- A strut holds the tilting head of a glass lifter. It pushes on a round post that stands out sideways from the head; this part steadies that post.
- Datum: the flat front face of the head's ring, and the outer face of a 12 mm cheek standing square on it.
- Ring: 300 mm bore, 400 mm outside diameter. With the head upright, the cheek's outer face is 110.5 mm to one side of the ring's centre, and the post's axis 110 mm below it.
- Post: 32 mm diameter, square to the cheek, axis 53 mm in front of the ring's face. The 32 mm length projects 39.3 mm from the cheek; the strut's journal follows.
- Load: 8.2 kN from the strut, parallel to the ring's face, centred 55.5 mm out from the cheek.
- Room: between cheek and strut, 39 mm along the post.
- Outdoor use. Fifty a year, one per lifter.

Without support, 8.2 kN acts 55.5 mm out from a 12 mm cheek and bends it with 455 N m. The saddle fills the corner between ring, cheek and post and is welded to all three. It is 20 mm thick, which shortens the free overhang to 35.5 mm and leaves 19 mm before the strut.

The outline is a trapezoid, 66 mm wide at the ring and 48 mm at the post's axis, since bending grows toward the ring. The upper end of its foot stands partly over the ring's bore and can't be welded there; 44 mm of the 66 lie wholly on the ring. Even if these carried the force alone, they would see 8,200 × 53 / (20 × 44² / 6) = 67 MPa in bending. The force acts 45.5 mm outside the saddle's mid-plane, so it would also twist the foot with 373 N m: about 373,000 / (0.25 × 44 × 20²) = 85 MPa of shear. With 14 MPa from the force itself that makes 99 MPa, equivalent to 171 MPa in tension, half of the 345 MPa at which S355 yields in this thickness.

It ends at the post's axis in a half-round seat of 32 mm, in which the post rests for welding. All of this is one flat contour, so it is plasma-cut from S355 plate and needs no machining.

The part in CadQuery (millimetres):

```python
"""Post saddle. Welded to the ring, the left cheek and the strut's post, it takes the post's overhung load off the cheek.

x runs up from the ring's centre. The ring's front face is at y = 122, the cheek's outer face at z = 20, and the post's axis at x = -110, y = 175.
"""

import cadquery as cq

HUB_FACE = 87
SLEW_H = 25
SLEW_STEP = 1
SEAT = 1.5
HUB_SEAT = HUB_FACE - SEAT
RING_T = 12
RING_BACK = HUB_SEAT + SLEW_STEP + SLEW_H - SEAT
RING_FACE = RING_BACK + RING_T
SADDLE_T, SADDLE_BASE, SADDLE_TOP = 20, (-146, -80), 48
STRUT_FOOT = (-110, 175)
STRUT_POST_D = 32

up, depth = STRUT_FOOT
post = cq.Workplane("XY").center(up, depth).circle(STRUT_POST_D / 2).extrude(SADDLE_T)
result = (
    cq.Workplane("XY")
    .polyline([*[(at, RING_FACE) for at in SADDLE_BASE], (up + SADDLE_TOP / 2, depth), (up - SADDLE_TOP / 2, depth)])
    .close()
    .extrude(SADDLE_T)
    .cut(post)
)
```
